- Three of these share the load between a sun pinion and a fixed ring gear in a robot joint that must yield to shocks.
- Sun: 13 teeth, module 0.5, 25° pressure angle, profile shift +0.5.
- Ring: 104 internal teeth, shift −0.6.
- Centre distance to both: 14.6 mm.
- Pin: hardened, 5 mm, with a 5 × 8 × 10 mm needle cage that has no outer ring.
- Axial room: 12.2 mm between two thrust washers of 10 mm outside diameter.
- Peak load: 685 N at each mesh, 1.37 kN on the pin. Speed on the pin: 450 rpm.
- Greased for life. Low mass is wanted; tooth play must stay small.
- 18,000 a year.

Half the difference between 104 and 13 teeth is 45.5, so the planet gets 45, and a shift of −0.3 brings both meshes to 14.6 mm. Teeth are thinned by 0.025 mm for running play.

The needles roll directly in the bore, so it must be as hard as a bearing race. That, and the load on small teeth, calls for 16MnCr5: turned, hobbed, case hardened, then ground in the bore to 8.02 mm and on the faces. The gear is 12 mm wide, which leaves 0.2 mm between the washers.

Nine 3.6 mm holes at a radius of 7.25 mm take out 8.6 g. They leave about 1.4 mm of steel toward the bore, toward the tooth roots and between each other, and they start outside the washers' track. The tooth ends have 0.3 mm chamfers, so the gear slides into mesh at assembly.

The part in CadQuery (millimetres):

```python
"""Planet. Planet; its ground bore is the needles' outer race, and its tooth ends are chamfered to slide into mesh"""

from math import acos, cos, degrees, pi, radians, sin, tan
import cadquery as cq

LEAD_IN = 0.3
MODULE, PRESSURE_ANGLE, BACKLASH = 0.5, 25, 0.025
PLANET_TEETH = 45
PLANET_SHIFT = -0.3
PLANET_WIDTH = 12
PLANET_BORE = 8.02
PLANET_HOLES, PLANET_HOLE_D, PLANET_HOLE_R = 9, 3.6, 7.25


def polar(r, angle):
    return r * cos(radians(angle)), r * sin(radians(angle))


def tip_diameter(teeth, shift=0):
    return MODULE * (teeth + 2 + 2 * shift)


def flank_angle(teeth, shift, thinning, pressure_angle, r):
    """Degrees from the middle of an involute tooth to its flank at the radius r."""
    alpha, pitch_r = radians(pressure_angle), MODULE * teeth / 2
    roll = acos(min(1, pitch_r * cos(alpha) / r))
    thickness = MODULE * (pi / 2 + 2 * shift * tan(alpha)) - thinning
    return degrees(thickness / (2 * pitch_r) + tan(alpha) - alpha - tan(roll) + roll)


def gear_outline(teeth, shift, thinning, tip_d, pressure_angle=PRESSURE_ANGLE):
    """Involute teeth, the first on +x."""
    tip, root = tip_d / 2, (tip_diameter(teeth, shift) - 4.5 * MODULE) / 2
    middle = 0.6 * root + 0.4 * tip
    foot, waist, crest = [flank_angle(teeth, shift, thinning, pressure_angle, r) for r in (root, middle, tip)]
    step = 360 / teeth
    outline = cq.Workplane("XY").moveTo(*polar(root, -foot))
    for k in range(teeth):
        a = k * step
        outline = (
            outline.threePointArc(polar(middle, a - waist), polar(tip, a - crest))
            .threePointArc(polar(tip, a), polar(tip, a + crest))
            .threePointArc(polar(middle, a + waist), polar(root, a + foot))
            .threePointArc(polar(root, a + step / 2), polar(root, a + step - foot))
        )
    return outline.close()


bore, tip, c = PLANET_BORE / 2, tip_diameter(PLANET_TEETH, PLANET_SHIFT) / 2, LEAD_IN
blank = (
    cq.Workplane("XZ")
    .polyline([
        (bore + c, 0), (tip - c, 0), (tip, c), (tip, PLANET_WIDTH - c),
        (tip - c, PLANET_WIDTH), (bore + c, PLANET_WIDTH), (bore, PLANET_WIDTH - c), (bore, c),
    ])
    .close()
    .revolve(360, (0, 0, 0), (0, 1, 0))
)
planet = (
    gear_outline(PLANET_TEETH, PLANET_SHIFT, BACKLASH, tip_d=2 * tip + 0.1)
    .extrude(PLANET_WIDTH)
    .intersect(blank)
    .faces(">Z")
    .workplane(origin=(0, 0, 0))
    .polarArray(PLANET_HOLE_R, 0, 360, PLANET_HOLES)
    .hole(PLANET_HOLE_D)
)

result = planet
```
